Top plate of a racing quadcopter, carrying the battery and an action camera. 3,000 a year.

From the frame's centre, x toward the tail:
- It is screwed with M3 to eight standoffs, 5 mm across, at (-76, ±14), (±28.25, ±15.25) and (75, ±14).
- Two upright plates below have tabs 4.9 x 1.5 mm, up to 1.8 mm high, at x -65 and -37.6, y ±14.85. They locate in this plate.
- The flight camera between them pivots at x -55.6, 20.5 mm below the deck's underside. Its 14 mm lens points forward and tilts up to 45°; the deck must not stop it.
- The action camera's strap, 16 mm wide, threads through between x -58 and -37.
- Two receiver aerials leave near x 60.

Full thrust presses the payload down with 21 N, at worst in the middle. Propeller discs come to y ±25.8; keep 5 mm off. Leads run beneath, so it must not conduct. At most 13 g.

The worst load is 21 N midway between the middle standoffs, 56.5 mm apart: 297 N·mm. The windows leave about 20 mm of width there, so 2 mm of sheet sees about 22 MPa. A 2.5 mm deck would pass 13 g; this one is about 11 g in phenolic laminate, which also insulates.

The plate is drilled and routed, 35.6 mm wide, with small ears round the middle screws.

The nose is forked for the lens. At 45° the lens's rear edge crosses the underside at x -66, and the notch runs back to x -61.5. It is 16 mm wide at its floor and opens toward the nose.

Four cross slots, 19 x 2.5 mm at 6 mm pitch, give the strap more than one place. Slots of 5.7 x 1.6 mm hold the tabs, which end below the top face. Two slanted slots near the tail pass the aerials, with a 2.2 mm tie hole ahead of them.

CAD program (build123d, mm):

```python
"""Deck. Carries the battery pad on its upper face; the forked nose clears the lens of the tilted camera."""

import math
from build123d import *

PLATE_T = 2
THIN_T = 1.5
STACK = 30.5  # flight controller pattern, M3 on a 30.5 square
NOSE_POST, MID_POST, TAIL_POST = (-76, 14), (28.25, STACK / 2), (75, 14)
M3_CLEAR, M2_CLEAR = 3.2, 2.2
LEAD_IN = 0.3  # chamfer where a screw enters a plate
WINDOW_R = 1.2
DECK_W = 35.6
DECK_NOSE, NOSE_NOTCH, NOSE_NOTCH_W, NOSE_GAP = -80.8, -61.5, 16, 20.4
DECK_TAIL, TAIL_GAP = 79.3, 22
TAIL_NOTCH, TAIL_NOTCH_W = 65, 12.5
PRONG_R, NOTCH_R, EAR_R, EAR_BLEND = 3.6, 2.5, 3.7, 3
STRAP_SLOT, STRAP_X, STRAP_PITCH, STRAP_COUNT = (19, 2.5), -47.5, 6, 4
DECK_TRIANGLE, DECK_SIDE_TRIANGLE = (6, 21.2, 9.2), (4.6, 12.7, 13.4)
DECK_REAR_X, DECK_REAR_TRIANGLE = 50.2, (4.2, 20.2, 9.8)
AERIAL_SLOT, AERIAL_AT, AERIAL_ANGLE, TIE_HOLE_X = (5.5, 2.8), (60, 3.8), 60, 54.5
CAMERA_W, BAY_PLAY = 28, 0.2  # full-size FPV camera, 28 mounting width
BAY_W = CAMERA_W + BAY_PLAY
TAB_X = (-65, -37.6)
TAB_PLAY = 0.1  # across the slots, and no more along them, where the round corners stop the tab
TAB_SLOT, TAB_SLOT_R = (5.7, THIN_T + TAB_PLAY), 0.6


def both_sides(*points):
    return [(x, side * y) for x, y in points for side in (-1, 1)]


def four_ways(*points):
    return both_sides(*[(end * x, y) for x, y in points for end in (-1, 1)])


POSTS = both_sides(NOSE_POST) + four_ways(MID_POST) + both_sides(TAIL_POST)
TAB_SLOTS = both_sides(*[(x, (BAY_W + THIN_T) / 2) for x in TAB_X])


def outline(corners):
    """A face through corners (x, y, radius), each rounded with its own radius."""
    with BuildSketch(mode=Mode.PRIVATE) as sketch:
        with BuildLine():
            Polyline(*[corner[:2] for corner in corners], close=True)
        make_face()
        for x, y, radius in corners:
            if radius:
                fillet(sketch.vertices().sort_by_distance((x, y, 0))[0], radius)
    return sketch.sketch


def mirrored_in_y(half):
    """The corners of one side, followed by those of the other."""
    return half + [(x, -y, r) for x, y, r in reversed(half) if y]


def triangle_corners(point, base, half_width):
    """A window beside a crossed web: it points at the origin from +x."""
    return mirrored_in_y([(point, 0, WINDOW_R), (base, half_width, WINDOW_R)])


def triangle(*sizes):
    return outline(triangle_corners(*sizes))


edge = DECK_W / 2
blank = outline(mirrored_in_y([(NOSE_NOTCH, NOSE_NOTCH_W / 2, NOTCH_R), (DECK_NOSE, NOSE_GAP / 2, PRONG_R), (DECK_NOSE, edge, PRONG_R),
                               (DECK_TAIL, edge, PRONG_R), (DECK_TAIL, TAIL_GAP / 2, PRONG_R), (TAIL_NOTCH, TAIL_NOTCH_W / 2, NOTCH_R)]))
middle, side, rear = (triangle(*sizes) for sizes in (DECK_TRIANGLE, DECK_SIDE_TRIANGLE, DECK_REAR_TRIANGLE))
with BuildPart() as deck:
    with BuildSketch() as plan:
        add(blank)
        with Locations(*four_ways(MID_POST)):
            Circle(EAR_R)
        fillet(plan.vertices().filter_by(lambda v: abs(abs(v.X) - MID_POST[0]) < EAR_R and abs(abs(v.Y) - edge) < 0.01), EAR_BLEND)
        with Locations((STRAP_X, 0)), GridLocations(STRAP_PITCH, 0, STRAP_COUNT, 1):
            SlotOverall(*STRAP_SLOT, rotation=90, mode=Mode.SUBTRACT)
        with PolarLocations(0, 2):
            add(middle, mode=Mode.SUBTRACT)
        with Locations((0, 0), (DECK_REAR_X, 0)), PolarLocations(0, 2):
            add(side, rotation=90, mode=Mode.SUBTRACT)
        with Locations((DECK_REAR_X, 0)):
            add(rear, rotation=180, mode=Mode.SUBTRACT)
        for x, y in both_sides(AERIAL_AT):
            with Locations((x, y)):
                SlotOverall(*AERIAL_SLOT, rotation=math.copysign(AERIAL_ANGLE, y), mode=Mode.SUBTRACT)
        with Locations(*TAB_SLOTS):
            RectangleRounded(*TAB_SLOT, TAB_SLOT_R, mode=Mode.SUBTRACT)
    extrude(amount=PLATE_T)
    with Locations(*[(x, y, PLATE_T) for x, y in POSTS]):
        CounterSinkHole(M3_CLEAR / 2, M3_CLEAR / 2 + LEAD_IN, counter_sink_angle=90)
    with Locations((TIE_HOLE_X, 0)):
        Hole(M2_CLEAR / 2)

result = deck.part
```
